A plate crane's spreader beam is a welded box, 13.4 m long, and it needs side plates for its middle part. The flanges' inner faces are 730 mm apart. The flanges are welded from four 3350 mm lengths, with seams at the middle and 3350 mm each side of it. Half-length side plates, 1675 mm long, close the beam's two ends and are not part of this job.

Ropes hold the beam 2.6 m each side of its middle, and magnets hang along its whole length. The greatest shear is 74 kN, shared by the two sides. Chain lugs, 710 mm high, are welded to the outside. Our cutting table takes about 4 m. The beam's own weight is lifted every time, so keep it light. 48 a year.

Between the two end plates 10.05 m is left on each side. Three lengths of 3350 mm fill it, fit the table and put every seam 1675 mm from the nearest flange seam, so no cross-section of the beam is all weld.

Strength hardly loads the plate: 74 kN over two webs of 730 x 6 mm is 8 MPa. Buckling is what limits how thin it can be. At 6 mm a panel 730 mm high buckles in shear at about 68 MPa. At 3 mm it would do so at 17 MPa, with 17 MPa in it, and there would be little left to weld lugs to. So it is 6 mm S355, about 115 kg a piece.

It stays a plain rectangle, 3350 x 730 mm. The lugs are nearly as high as the web, so their sideways pull goes to the flanges and the plate needs no ribs of its own.

CAD program (build123d, mm):

```python
"""Beam web."""

from types import SimpleNamespace as Sizes
from build123d import *

BEAM = Sizes(length=3350, count=4, top=5900, bottom=5150, width=500, flange=520, flange_t=10, web_t=6, rib_t=6)  # the webs' splices lie midway between the flanges'
BEAM_ROOM = BEAM.top - BEAM.bottom - 2 * BEAM.flange_t


def holes(diameter, centres):
    with Locations(*centres):
        Circle(diameter / 2, mode=Mode.SUBTRACT)


def plate(length, width, thickness, *drilled):
    with BuildPart() as part:
        with BuildSketch():
            Rectangle(length, width)
            for diameter, centres in drilled:
                holes(diameter, centres)
        extrude(amount=thickness / 2, both=True)
    return part.part


result = plate(BEAM.length, BEAM_ROOM, BEAM.web_t)
```
